This case covers the ammeter on a power strip's front and carries its circuit board. Positions are from its centre, heights from the strip's front plane. It stands in a bay of 110.7 x 40 mm, 0.6 mm deep, and is drawn down from behind by 2.2 mm screws at 50.6 mm left and right, 13 mm up and down.

The board is 94 x 32 mm with its front at 13 mm. It takes screws at (-30, 12.5), (-30, -12.5), (-6, 12.5) and (24, -12.5). Three digits, together 24.4 x 12.7 mm, are centred at (-22, 0) with their fronts at 18.1 mm, behind a red window 30.5 mm square and 1 mm thick. At x = 5.5 sit a 4.2 mm button on the centreline, a restart switch 11 mm above it that only a pin should reach, and a 3 mm lamp 11 mm below, its tip at 22.8 mm. Nothing may pass 30 mm. Users pull the 1.3 kg strip out by this case; 20,000 a year.

The lamp's tip at 22.8 mm sets the height: a top at 22 mm lets it show. The wall is 2 mm of PC-ABS V0, moulded and parted at the rim, which is hidden in the bay.

The foot is 109.5 x 39.6 mm, and the ends slope in to 98 mm at the top. There are eight bosses. Four hang 7 mm from the ceiling and end on the board; four grow out of the sloping ends and reach down to the rim. All take the screws in 1.75 mm pilots, cored right up to the wall.

The window lies in a recess 1 mm deep and 30.8 mm square, over an opening of 25 x 14 mm that just frames the digits. The ledge between them is for the bond. The button's 4.5 mm hole sits in a dish 8.6 mm wide and 0.8 mm deep, so a fingertip can follow it down. The restart hole is 1.6 mm, too small for a finger.

CAD program (FreeCAD, mm):

```python
"""Meter cover."""

import FreeCAD as App
import Part
from FreeCAD import Vector
from math import radians, tan

PLAY = 0.15
DRAFT = 0.6
BOSS_D = 4.6
PILOT = 1.75
CASE_W, CASE_H, CASE_TOP_W, CASE_PROUD, CASE_KNEE, CASE_DRAFT = 109.5, 39.6, 98, 22, 6.5, 2.5
BAY_DEPTH = 0.6
CASE_T = 2
WINDOW, WINDOW_T, WINDOW_X = 30.5, 1, -22
WINDOW_OPENING = (25, 14)
CONTROLS_X, CONTROL_PITCH = 5.5, 11
DISH_D, DISH_DEPTH, BUTTON_D, PINHOLE, LED_D = 8.6, 0.8, 4.2, 1.6, 3
CASE_BOSSES = [(x, y) for x in (-50.6, 50.6) for y in (-13, 13)]
BOARD_TOP = 13
BOARD_BOSSES = [(-30, 12.5), (-30, -12.5), (-6, 12.5), (24, -12.5)]


def case_hull(inset):
    """The meter's shape, this far inside its skin: a plinth, then sloping ends."""
    foot, knee, top = CASE_W / 2 - inset, CASE_W / 2 - inset - CASE_KNEE * tan(radians(CASE_DRAFT)), CASE_PROUD - inset
    crown = CASE_TOP_W / 2 - 0.7 * inset
    outline = Part.makePolygon([
        Vector(x, -CASE_H, z)
        for x, z in (
            (-foot, -BAY_DEPTH), (foot, -BAY_DEPTH), (knee, CASE_KNEE), (crown, top),
            (-crown, top), (-knee, CASE_KNEE), (-foot, -BAY_DEPTH),
        )
    ])
    side = Part.Face(outline).extrude(Vector(0, 2 * CASE_H, 0))
    knees = [e for e in side.Edges if abs(e.CenterOfMass.z - CASE_KNEE) < 0.01]
    side = side.makeFillet(6 - inset, knees)

    half = CASE_H / 2 - inset
    half_top = half - (top + BAY_DEPTH) * tan(radians(CASE_DRAFT))
    outline = Part.makePolygon([
        Vector(-CASE_W, y, z)
        for y, z in (
            (-half, -BAY_DEPTH), (half, -BAY_DEPTH), (half_top, top),
            (-half_top, top), (-half, -BAY_DEPTH),
        )
    ])
    end = Part.Face(outline).extrude(Vector(2 * CASE_W, 0, 0))

    hull = side.common(end)
    corners = [e for e in hull.Edges if abs(e.Vertexes[0].Z - e.Vertexes[-1].Z) > 0.1]
    hull = hull.makeFillet(1.6 - inset / 2, corners)
    top_face = max(hull.Faces, key=lambda f: f.CenterOfMass.z)
    return hull.makeFillet(0.8 - inset / 5, top_face.Edges)


# the room inside, less its bosses, which are cored right up to the wall
ceiling, room = CASE_PROUD - CASE_T, case_hull(CASE_T)
for bosses, z in ((BOARD_BOSSES, BOARD_TOP), (CASE_BOSSES, -BAY_DEPTH)):
    slope = (ceiling - z) * tan(radians(DRAFT))
    base = Vector(0, 0, z)
    boss = Part.makeCone(BOSS_D / 2, BOSS_D / 2 + slope, ceiling - z, base).cut(
        Part.makeCone(PILOT / 2, PILOT / 2 - slope, ceiling - z, base)
    )
    for x, y in bosses:
        # the cone's seam faces the nearer end wall, so it doesn't split the boss
        turned = boss.rotated(Vector(0, 0, 0), Vector(0, 0, 1), 180 if x < 0 else 0)
        room = room.cut(turned.translated(Vector(x, y, 0)))

recess = WINDOW + 2 * PLAY
opening_w, opening_h = WINDOW_OPENING
led_sink_r = LED_D / 2 + 0.6
led_sink_depth = led_sink_r / tan(radians(82 / 2))

cover = case_hull(0).cut(room)
for tool in (
    Part.makeBox(recess, recess, WINDOW_T, Vector(WINDOW_X - recess / 2, -recess / 2, CASE_PROUD - WINDOW_T)),
    Part.makeBox(opening_w, opening_h, CASE_T, Vector(WINDOW_X - opening_w / 2, -opening_h / 2, ceiling)),
    Part.makeCylinder(DISH_D / 2, DISH_DEPTH, Vector(CONTROLS_X, 0, CASE_PROUD - DISH_DEPTH)),
    Part.makeCylinder(BUTTON_D / 2 + PLAY, CASE_T, Vector(CONTROLS_X, 0, ceiling)),
    Part.makeCylinder(PINHOLE / 2, CASE_T, Vector(CONTROLS_X, CONTROL_PITCH, ceiling)),
    Part.makeCylinder(LED_D / 2 + PLAY, CASE_T, Vector(CONTROLS_X, -CONTROL_PITCH, ceiling)),
    Part.makeCone(0, led_sink_r, led_sink_depth, Vector(CONTROLS_X, -CONTROL_PITCH, CASE_PROUD - led_sink_depth)),
):
    cover = cover.cut(tool)

result = cover
Part.show(result)
```
